This plate closes the rear of a servo motor's brake housing, carries the brake on its front and the encoder on its back, and keeps brake dust from the encoder; 10,000 a year. From the housing's rear face (80 mm square, with a 14 mm notch at each corner, bevelled 4 mm at its root, for the motor's mounting screws; bore 71, sealed to IP65) the brake body, 64 mm across with M3 threads on a 55 mm circle at 45°, ends at 1 mm and puts in 3.5 N m, its wires leave through an 8 mm grommet 21.8 mm above the axis, and the 12 mm shaft runs in a 12 × 22 × 5 seal. Four M4 screws on an 82 mm circle at 31° clamp the plate, their heads below a flat face at 6 mm on which a gasketed cover sits, 66.4 mm clear inside, with M3 screws on a 77 mm circle at 60°; the encoder's spring needs two M3 seats at 12 mm, on a 57 mm circle on the horizontal, all else staying short of 9.5 mm, and a 3 mm dowel at radius 39, 251° clocks the plate. Angles run anticlockwise from the right, seen from behind.

Brake, seal and housing share one axis, so their seats are turned in a single A380 casting. Posts, boss and rims come from the die.

In front, a 5 mm spigot with an O-ring groove enters the housing. Inside it, a recess of 64.06 mm, 2.5 mm deep, centres the brake body against a 3 mm web. The seal is pressed into a boss 27 mm across that ends at 7.5 mm, clear of the encoder. Two posts rise from the web to 12 mm for the encoder's spring, and their tops are faced together.

Behind, a thin rim 66 mm across and 2.5 mm high centres gasket and cover. The M4 heads sink into counterbores 4.2 mm deep, so the gasket lies flat across them and seals them. That leaves 1.8 mm of metal under each head. The dowel is pressed in, so the plate and the encoder's body return to the same angle after the brake has been out. The encoder's hub does not: one screw clamps it to the plain shaft at any angle, and it must come off before the brake can. So the encoder has to be set to the rotor's magnets again before the motor is run.

CAD program (build123d, mm):

```python
"""Encoder plate."""

from functools import cache
from math import cos, radians, sin, sqrt, tan
from build123d import *

FRAME = 80
HALF = FRAME / 2
NOTCH = 26  # half width of each face; the corners are notched for the mounting screws
NOTCH_ROOT = 30  # where a notch's wall meets its 45 degree floor
EDGE_R = 0.8
DRAFT = 1
STOCK = 0.5  # on the machined faces of the die castings
PLATE_T = 6
TIE_PCD, TIE_ANGLE = 82, 31  # the screws that hold the body together
TIE_CBORE_D = 7.5
TIE_CBORE_DEPTH = 4.2
DOWEL_R = 39
DOWEL_ANGLE = 251
CLEAR = {2.5: 2.9, 3: 3.4, 4: 4.5}  # clearance holes
BORE_D = 71
SPIGOT_L, SPIGOT_PLAY = 5, 0.04
CORD_GROOVE_W = 2
CORD_GROOVE_DEPTH = 1.15
LEAD_IN = 0.5
DUST_SEAL, DUST_SEAL_SEAT, DUST_SEAL_BOSS_D = (12, 22, 5), 2.5, 27  # in the encoder plate: keeps the brake's dust from the encoder
PIN_D = 3
PIN_FIT = 0.02
BRAKE_D = 64
BRAKE_PILOT_H = 1.5
BRAKE_SEAT = 1
BRAKE_PCD = 55
BRAKE_MOUNT_ANGLE = 45
BRAKE_WIRE_R = 21.8
WIRE_BUSH_D = 8
PLATE_WEB_Z, PLATE_BORE, COVER_PILOT_D, COVER_PILOT_H = 4, 18, 66, 2.5
LEAF_PCD, LEAF_POST_D, LEAF_POST_H = 57, 7, 12
COVER_PCD = 77
COVER_ANGLE = 60


def polar(r, angle):
    return r * cos(radians(angle)), r * sin(radians(angle))


def circle_of(pcd, count, first):
    return [polar(pcd / 2, first + k * 360 / count) for k in range(count)]


TIE_HOLES = circle_of(TIE_PCD, 4, TIE_ANGLE)
COVER_HOLES = circle_of(COVER_PCD, 4, COVER_ANGLE)
DOWEL_HOLE = polar(DOWEL_R, DOWEL_ANGLE)
BRAKE_MOUNTS = circle_of(BRAKE_PCD, 4, BRAKE_MOUNT_ANGLE)
BRAKE_WIRE_HOLE = (0, BRAKE_WIRE_R)
LEAF_POSTS = circle_of(LEAF_PCD, 2, 0)


def broken(outline):
    """The outline with its chamfers worked into plain points."""
    points = []
    for k, (r, z, *size) in enumerate(outline):
        if not size:
            points.append((r, z))
            continue
        for other in (outline[k - 1], outline[(k + 1) % len(outline)]):
            way = Vector(other[0] - r, other[1] - z).normalized() * size[0]
            points.append((r + way.X, z + way.Y))
    return points


def half_section(outline):
    with BuildSketch(Plane.XZ) as sketch:
        with BuildLine():
            Polyline(broken(outline), close=True)
        make_face()
    return sketch.sketch


def corner_arcs(points, radius):
    """Start, middle and end of the arc that rounds each corner of an outline."""
    arcs = []
    for k, point in enumerate(points):
        corner = Vector(point)
        back, on = [(Vector(other) - corner).normalized() for other in (points[k - 1], points[(k + 1) % len(points)])]
        half = radians(back.get_angle(on)) / 2
        arcs.append((corner + back * (radius / tan(half)), corner + (back + on).normalized() * (radius / sin(half) - radius), corner + on * (radius / tan(half))))
    return arcs


def rounded(points, radius, z=0):
    arcs = corner_arcs(points, radius)
    edges = [edge for k, arc in enumerate(arcs) for edge in (Edge.make_line(arcs[k - 1][2], arc[0]), Edge.make_three_point_arc(*arc))]
    with BuildSketch(Plane.XY.offset(z)) as sketch:
        make_face(edges)
    return sketch.sketch


def quartered(quarters):
    """One outline from four quarters, each given as if it faced +x."""
    turns = [lambda x, y: (x, y), lambda x, y: (-y, x), lambda x, y: (-x, -y), lambda x, y: (y, -x)]
    return [turn(*point) for turn, quarter in zip(turns, quarters) for point in quarter]


def frame_outline(inset=0):
    half, notch, root = HALF - inset, NOTCH - inset, NOTCH_ROOT - inset * (sqrt(2) - 1)
    return quartered([[(half, -notch), (half, notch), (root, notch), (notch, root)]] * 4)


def spigot_outline(bore, root, way):
    """A spigot for that bore with its O-ring groove, from its root to its tip."""
    r, land = (bore - SPIGOT_PLAY) / 2, (SPIGOT_L - CORD_GROOVE_W) / 2
    floor, a, b = bore / 2 - CORD_GROOVE_DEPTH, root + way * land, root + way * (land + CORD_GROOVE_W)
    return [(r, root), (r, a), (floor, a), (floor, b), (r, b), (r, root + way * SPIGOT_L, LEAD_IN)]


def holes(places, d, z0, z1):
    with BuildPart() as cutter:
        with BuildSketch(Plane.XY.offset(z0)):
            with Locations(*places):
                Circle(d / 2)
        extrude(amount=z1 - z0)
    return cutter.part


def cones(places, d0, z0, d1, z1):
    with BuildPart() as cutter:
        with Locations(*[(x, y, z0) for x, y in places]):
            Cone(d0 / 2, d1 / 2, z1 - z0, align=(Align.CENTER, Align.CENTER, Align.MIN))
    return cutter.part


SWING = FRAME  # a radius that clears every corner
SPIGOT_BORE_R = 33
BRAKE_SEAT_OUTLINE = [(BRAKE_D / 2 + 0.03, -BRAKE_PILOT_H, 0.3), (BRAKE_D / 2 + 0.03, BRAKE_SEAT), (PLATE_BORE / 2, BRAKE_SEAT)]
DUST_SEAL_END = DUST_SEAL_SEAT + DUST_SEAL[2]
DUST_SEAL_OUTLINE = [(PLATE_BORE / 2, DUST_SEAL_SEAT), (DUST_SEAL[1] / 2, DUST_SEAL_SEAT), (DUST_SEAL[1] / 2, DUST_SEAL_END, LEAD_IN)]
COVER_PILOT_OUTLINE = [(COVER_PILOT_D / 2, PLATE_T), (COVER_PILOT_D / 2, PLATE_T + COVER_PILOT_H)]


@cache
def encoder_plate_casting():
    back, nose, pilot, top = PLATE_T + STOCK, -SPIGOT_L - STOCK, COVER_PILOT_D / 2, PLATE_T + COVER_PILOT_H
    seat, floor, bore = BRAKE_D / 2 - STOCK, BRAKE_SEAT - STOCK, PLATE_BORE / 2 - STOCK
    seal, boss, end = DUST_SEAL[1] / 2 - STOCK, DUST_SEAL_BOSS_D / 2, DUST_SEAL_END + STOCK
    with BuildPart() as part:
        extrude(rounded(frame_outline(), EDGE_R, back), back + STOCK, dir=(0, 0, -1), taper=DRAFT)
        revolve(half_section([(0, nose), (BORE_D / 2 + STOCK, nose), (BORE_D / 2 + STOCK + 0.2, -STOCK), (pilot + STOCK + 0.2, back), (pilot + STOCK, top), (0, top)]), Axis.Z)
        revolve(half_section([(0, nose), (SPIGOT_BORE_R - STOCK, nose), (SPIGOT_BORE_R - STOCK - 0.2, -BRAKE_PILOT_H - STOCK, 0.4), (seat, -BRAKE_PILOT_H - STOCK), (seat - 0.2, floor, 0.4),
                              (bore - 0.2, floor), (bore, DUST_SEAL_SEAT + STOCK), (seal - 0.3, DUST_SEAL_SEAT + STOCK, 0.3), (seal, end), (boss, end), (boss + 0.3, PLATE_WEB_Z, 0.6),
                              (pilot - 2.6, PLATE_WEB_Z), (pilot - 2, PLATE_WEB_Z + 0.6), (pilot - 1.7, top), (0, top)]), Axis.Z, mode=Mode.SUBTRACT)
        add(cones(LEAF_POSTS, LEAF_POST_D + 0.5, PLATE_WEB_Z, LEAF_POST_D, LEAF_POST_H + STOCK))
    return part.part


boss = DUST_SEAL_BOSS_D / 2 + 1
with BuildPart() as part:
    add(encoder_plate_casting())
    revolve(half_section([*BRAKE_SEAT_OUTLINE, *DUST_SEAL_OUTLINE, (boss, DUST_SEAL_END), (boss, LEAF_POST_H), (COVER_PILOT_D / 2, LEAF_POST_H), COVER_PILOT_OUTLINE[0],
                          (SWING, PLATE_T), (SWING, 0), *spigot_outline(BORE_D, 0, -1), (SPIGOT_BORE_R, -SPIGOT_L), (SPIGOT_BORE_R, -BRAKE_PILOT_H)]), Axis.Z, mode=Mode.INTERSECT)
    with Locations(*[(x, y, PLATE_T) for x, y in TIE_HOLES]):
        CounterBoreHole(CLEAR[4] / 2, TIE_CBORE_D / 2, TIE_CBORE_DEPTH, PLATE_T)
    add(holes(BRAKE_MOUNTS, CLEAR[3], 0, PLATE_WEB_Z), mode=Mode.SUBTRACT)
    add(holes([BRAKE_WIRE_HOLE], WIRE_BUSH_D, 0, PLATE_WEB_Z), mode=Mode.SUBTRACT)
    add(holes([DOWEL_HOLE], PIN_D - PIN_FIT, 0, PLATE_T), mode=Mode.SUBTRACT)
    add(holes(COVER_HOLES, 3, 0, PLATE_T), mode=Mode.SUBTRACT)
    add(holes(LEAF_POSTS, 3, 0, LEAF_POST_H), mode=Mode.SUBTRACT)

result = part.part
```
